Front and rear lifting cranks of a mower deck must turn together. On each side a link joins their upper ends.

- Two parallel pins, 19.95 mm in diameter and 550 mm apart. The link doesn't turn on them continuously; the cranks swing through 39 degrees on their own bushes.
- On the worse side, the deck's weight pushes the link together with up to 2.8 kN. If the deck jams while the actuator pushes, this rises to about 10 kN.
- The link runs beside the cranks. At the rear pin, an actuator fork comes within 26 mm of the pin's axis.
- Outdoor use, with mud and hosing.
- Two per machine, 300 a year.

The link is in compression, so buckling sets its section, not the steel's strength. I choose a flat bar of 10 x 40 mm. Between pins 550 mm apart it buckles sideways at π² x 210,000 x 3,333 / 550² = 23 kN. That is eight times the working load and over twice the load with a jammed deck. At 5 mm thick the limit would fall to an eighth, under 3 kN.

The ends are rounded to 20 mm about the pins. That leaves 10 mm of steel round each 20 mm hole, and nearly 6 mm of room below the actuator's fork.

S355 plate is laser-cut to the outline with both holes in the same run, so their spacing doesn't depend on a drilling jig. In 10 mm plate the laser can err by 0.1 to 0.2 mm on a hole's size, and the pins have only 0.05 mm of play. So it cuts the holes to 19.5 mm, and a reamer that follows them brings them to 20 H8. They are plugged while the bar is painted.

The part in CadQuery (millimetres):

```python
"""Tie bar."""

import cadquery as cq

plate_t = 10
front_pivot_y = -570
rear_pivot_y = -20
pin_d = 20

span = rear_pivot_y - front_pivot_y

result = (
    cq.Workplane("XY", origin=(span / 2, 0, 0))
    .slot2D(span + 40, 40)
    .pushPoints([(-span / 2, 0), (span / 2, 0)])
    .circle(pin_d / 2)
    .extrude(plate_t)
)
```
